- Carries the bracket that holds a handlebar's stem in a fatigue rig.
- Datum: front face of the frame's base rail. The beam lies across that rail, 80 mm above the floor.
- Base rail: 80 mm deep, with M8 slot nuts 20 and 60 mm behind the datum, in pairs 40 mm apart. A floor foot supports the beam 210 mm ahead of the datum, with one such pair. All these screws are tightened from above.
- The stem bracket, 206 mm long, sits on top with its front edge 306 mm ahead of the datum. It must slide back by up to 188 mm and clamp with M8 screws in two rows 40 mm apart.
- Two side feet, 40 mm wide, hold on its flanks 250 mm behind the datum, with M8 screws 100 and 140 mm above the floor.
- A bought plastic end cap, pressed into the beam's cores, covers its front end.
- Loads from the bracket, all reversing: 243 Nm pitch, or 189 Nm roll.
- Yearly need: two.

A sliding bracket and side feet call for slots on top and flanks, so I use 80 x 80 slotted profile in 6063-T6. It is 600 mm long, from 310 mm ahead of the datum to 290 mm behind, which covers the bracket and both side feet.

Pitch is the easy load: 243 Nm on the solid slot lips alone, eight strips of 5.9 x 4.5 mm, gives about 32 MPa. Roll is harder on a slotted section, because it racks the cores against each other. Four 2 mm inner walls therefore join them into a closed box, with 0.5 mm radii at the roots.

Six vertical 7 mm holes let a hex key reach the screws underneath. They pass through the 8.2 mm slot mouths and cut no lip. The rear end stays open, so its edges are broken by 0.2 mm.

The part in CadQuery (millimetres):

```python
"""Fixture beam, drawn standing on its front end: z = 0 lies 310 mm ahead of the brief's datum, +z runs to the rear and +y is up in the rig."""

import cadquery as cq

CELL, POST = 40, 80
SLOT_W, SLOT_LIP, SLOT_ROOM, SLOT_KNEE, SLOT_DEEP, WEB = 8.2, 4.5, 20, 8.5, 12.25, 2
CORE_D, CORE_W, PROFILE_R = 6.8, 13, 3
TIE_ROOT_R = 0.5  # inner walls join its four cores, so that the reversing roll moment can't rack the section
KEY_HOLE = 7  # lets a hex key through to a slot screw
EDGE_BREAK = 0.2  # cut edges that a hand meets are deburred by hand on pieces too large to tumble
ROD_Y = CELL
BEAM_L = 600
BEAM_FRONT = -310
CROSS_FOOT_Y = -210


def pm(size):
    return -size / 2, size / 2


def prism(half):
    """A full-length prism, symmetric about x = 0, from the corners of its right half."""
    corners = half + [(-x, y) for x, y in reversed(half)]
    return cq.Workplane("XY").polyline(corners).close().extrude(BEAM_L)


PAIR = pm(CELL)
BEAM_SCREWS = [(x, ROD_Y + y) for x in PAIR for y in PAIR] + [(x, CROSS_FOOT_Y) for x in PAIR]

# Slotted section of 2 by 2 cells: slots, cores, corner chambers and the middle chamber
mouth, room, knee = SLOT_W / 2, SLOT_ROOM / 2, SLOT_KNEE
neck, belly, corner = CELL / 2 - room - WEB, (CELL - CORE_W) / 2, CELL / 2 - room - 2 * WEB
face = -POST / 2

# solid lips: the test load runs through these
flank = [
    (mouth + 0.6, 0),
    (mouth, 0.6),
    (mouth, SLOT_LIP),
    (room, SLOT_LIP),
    (room, knee),
    (room + knee - SLOT_DEEP, SLOT_DEEP),
]
slot = prism([(u, face + d) for u, d in flank])

arm = [(neck, WEB), (neck, knee + 0.9), (belly, knee + 0.9 + belly - neck)]
side_chamber = (
    prism([(u, face + d) for u, d in arm] + [(belly, -belly - WEB)])
    .edges("|Z")
    .edges(">Y")
    .fillet(TIE_ROOT_R)
)
middle_chamber = (
    cq.Workplane("XY")
    .rect(2 * belly, 2 * belly)
    .extrude(BEAM_L)
    .edges("|Z")
    .fillet(TIE_ROOT_R)
)
core_holes = cq.Workplane("XY").rarray(CELL, CELL, 2, 2).circle(CORE_D / 2).extrude(BEAM_L)
corner_pitch = POST - 2 * WEB - corner
corner_chambers = (
    cq.Workplane("XY")
    .rarray(corner_pitch, corner_pitch, 2, 2)
    .rect(corner, corner)
    .extrude(BEAM_L)
)

beam = cq.Workplane("XY").rect(POST, POST).extrude(BEAM_L).edges("|Z").fillet(PROFILE_R)
for turn in (0, 90, 180, 270):
    for tool in [slot.translate((u0, 0, 0)) for u0 in PAIR] + [side_chamber]:
        beam = beam.cut(tool.rotate((0, 0, 0), (0, 0, 1), turn))
beam = beam.cut(middle_chamber).cut(core_holes).cut(corner_chambers)

# no cap or other profile covers the rear end
beam = beam.faces(">Z").edges().chamfer(EDGE_BREAK)

key_holes = (
    cq.Workplane("XZ")
    .pushPoints([(x, y - BEAM_FRONT) for x, y in BEAM_SCREWS])
    .circle(KEY_HOLE / 2)
    .extrude(POST / 2, both=True)
)

result = beam.cut(key_holes)
```
